Two hydraulic cylinders tip a sprayer's deck, and each one's foot is pinned between a pair of lugs on a steel floor. This is the lug under the pin's head; the other one takes the thread. The pin is 12 mm in diameter, 20 mm above the floor. From the mid-plane of the cylinder's 26 mm wide eye, the pin's head seats at 25 mm and a battery's side stands at 28.5 mm. The lug's half of the load is 3.5 kN, pushing forward and 28 degrees downward. Quantity: 100 a year.

Between the eye and the head's seat there are 12 mm, so a 10 mm plate fits with 2 mm of play beside the eye. It is cut by laser from S235 and welded to the floor; the pin hole is drilled to 12.3 mm, a free fit for a pin that goes in by hand.

The push is mostly forward, so the lug is wide along it: 44 mm at the foot, tapering to 32 mm at the top. The forward part, 3.1 kN at 20 mm height, bends the foot with 62 N m, which is 19 MPa on 10 × 44 mm. The top ends 16 mm above the pin, with 14 mm corner radii.

The part in build123d (millimetres):

```python
"""Rod lug. Its origin lies on the pin's axis; y points up, and the floor is at y = -20."""

from build123d import *

CUT = Mode.SUBTRACT
TUB_T = 4
TUB_BOTTOM = 200
FLOOR_Z = TUB_BOTTOM + TUB_T
PIN_HOLE = 12.3
RIB_T = 10
ROD_FOOT = (558, 224)


def outline(points, plane=Plane.XY):
    """A closed outline; a point's third number rounds its corner."""
    with BuildSketch(plane) as sketch:
        Polygon(*[p[:2] for p in points], align=None)
        for p in points:
            if len(p) > 2:
                fillet(sketch.vertices().sort_by_distance((p[0], p[1], 0))[0], p[2])
    return sketch.sketch


def holes(d, places, depth, plane=Plane.XY):
    """Holes from a plane, along its normal."""
    add([Solid.make_cylinder(d / 2, depth, Plane(plane.from_local_coords(p), z_dir=plane.z_dir)) for p in places], mode=CUT)


reach = ROD_FOOT[1] - FLOOR_Z
hole = PIN_HOLE
radius = 16

with BuildPart() as piece:
    extrude(outline([(-radius - 6, -reach), (radius + 6, -reach), (radius, radius, radius - 2), (-radius, radius, radius - 2)]), RIB_T)
    holes(hole, [(0, 0)], RIB_T)

result = piece.part
```
